This is the fixed half of a push-in arcade button; we need 400,000 a year. Heights are from the top of the panel's film, on the button's axis.

The panel is 1.5 mm steel with a 30 mm hole, under 0.5 mm of film with a 31.6 mm hole. Neighbouring buttons stand 35.5 mm apart. The body must push in by hand, without tools, and sit without rattle or turning.

Inside slides a plunger, 26.6 mm across its skirt and 26.8 mm over its guide ribs. Its foot is at -11 mm at rest, and your part must stop it after 3 mm. Two opposite hooks on it, 4.4 mm wide and reaching 14 mm from the axis, need a stop at -8.5 mm to hold it in. Midway between the hooks its skirt has two windows, 8 mm wide and open from the foot up to +2 mm at rest, which leave room for sprung catches on your part.

A switch, 10.8 mm square, snaps into a floor from -14 to -15.5 mm. Players hit the button with up to 40 N.

The body is an ABS cup with a 33 mm flange, which covers the film's hole and leaves 2.5 mm to the next button. Its bore is 27 mm at the floor and opens slightly upward for draft; the floor stops the plunger.

Two tabs, 6 mm wide and 12 mm long, are cut free in the wall and rooted near the floor. Pushing in bends them 0.8 mm, a strain of about 1.5 x 1.25 x 0.8 / 11² = 1.2%, which ABS takes briefly. A 45 degree ramp then stays sprung 0.3 mm against the steel's lower edge and draws the flange down. A flat beyond the ramp is the positive catch.

Four small ribs, 30.1 mm across, crush into the hole and stop the body from turning.

The plunger's hooks run in two 5.4 mm slots that are open at the bottom, so the tool forms them without slides. The tabs do need side actions. An 11 mm square hole takes the switch.

CAD program (FreeCAD, mm):

```python
"""Button body."""

from math import radians, sqrt, tan

import FreeCAD as App
import Part
from FreeCAD import Vector

TOP = 70
FINE = 0.5
SHEET = 1.5
FILM_T = 0.5
DECK = TOP - FILM_T - SHEET
BUTTON_HOLE = 30
BUTTON_FLANGE = 33
FLANGE_H = 3
CUP_FLOOR = -14
CUP_WALL = 1.5
HOOK_Z = -8.5
TAB_W, HOOK_W, SLIT = 6, 4.8, 1.2
TAB_PRELOAD, TAB_RAMP, TAB_BARB, CRUSH = 0.3, 0.5, 0.8, 0.05  # how far each stands beyond the panel's hole
GUIDES = (50, 130, 230, 310)
SWITCH_HOLE = 11


def lean(height, angle=FINE):
    return abs(height) * tan(radians(angle))


def block(x, y, length, width, z0, z1):
    return Part.makeBox(length, width, abs(z1 - z0), Vector(x - length / 2, y - width / 2, min(z0, z1)))


def rectangle(y, length, width, z):
    a, b = length / 2, width / 2
    return Part.makePolygon(
        [Vector(-a, y - b, z), Vector(a, y - b, z), Vector(a, y + b, z), Vector(-a, y + b, z), Vector(-a, y - b, z)]
    )


def turned(*points):
    """A section (r, z), revolved about z."""
    section = Part.makePolygon([Vector(x, 0, z) for x, z in points + points[:1]])
    return Part.Face(section).revolve(Vector(0, 0, 0), Vector(0, 0, 1), 360)


def cup_bore(hole):
    r = hole / 2 - CUP_WALL
    height = FLANGE_H - CUP_FLOOR
    return Part.makeCone(r, r + lean(height), height, Vector(0, 0, CUP_FLOOR))


hole = BUTTON_HOLE
flange = BUTTON_FLANGE

r, under, plate = hole / 2, CUP_FLOOR - CUP_WALL, DECK - TOP
# A 45 degree ramp stays sprung against the edge of the hole and draws the flange down; the flat beyond it is the catch
head, catch = plate + TAB_PRELOAD + 0.3, plate + TAB_PRELOAD - TAB_RAMP
tab = block(0, 0, 2 * hole, TAB_W, 0, under)
barbs = turned(
    (r - 0.5, head),
    (r - 0.3, head),
    (r + TAB_RAMP, catch),
    (r + TAB_BARB, catch),
    (r + TAB_BARB, catch - 0.6),
    (r - 0.5, catch - 7),
).common(tab)
slits = block(0, 0, 2 * hole, TAB_W + 2 * SLIT, head + SLIT, CUP_FLOOR + 0.5).cut(
    turned((0, head), (r - 0.3, head), (r, head - 0.3), (r, under), (0, under)).common(tab)
)
rib = turned((r - 0.5, 0), (r + CRUSH, 0), (r + CRUSH, plate), (r - 0.5, plate - 5)).common(
    block(r, 0, r, 0.8, 0, under)
)

rim, brow = Vector(flange / 2, 0, 0.6), Vector(r - 0.8, 0, FLANGE_H)
chord = brow - rim
sag = 5 - sqrt(5**2 - (chord.Length / 2) ** 2)
crown = (rim + brow) * 0.5 + Vector(chord.z, 0, -chord.x).normalize() * sag
outline = Part.makePolygon(
    [
        brow,
        Vector(0, 0, FLANGE_H),
        Vector(0, 0, under),
        Vector(r - 0.25, 0, under),
        Vector(r - 0.1, 0, 0),
        Vector(flange / 2, 0, 0),
        rim,
    ]
)
section = Part.Face(Part.Wire(outline.Edges + [Part.Arc(rim, crown, brow).toShape()]))
body = section.revolve(Vector(0, 0, 0), Vector(0, 0, 1), 360)
body = body.cut(cup_bore(hole))
body = body.cut(slits)  # two sprung tabs catch under the plate
body = body.fuse(barbs)
for a in GUIDES:  # crush ribs centre the body and keep it from turning
    body = body.fuse(rib.rotated(Vector(0, 0, 0), Vector(0, 0, 1), a))

slot_l, slot_w, draft = HOOK_W + 0.6, 2 * CUP_WALL + 1, lean(under - HOOK_Z)
for side in (-1, 1):  # slots for the plunger's hooks
    slot = Part.makeLoft(
        [
            rectangle(side * r, slot_l + 2 * draft, slot_w + 2 * draft, under),
            rectangle(side * r, slot_l, slot_w, HOOK_Z),
        ],
        True,
        True,
    )
    body = body.cut(slot)
body = body.cut(block(0, 0, SWITCH_HOLE, SWITCH_HOLE, CUP_FLOOR, under))

result = body.removeSplitter()
Part.show(result)
```
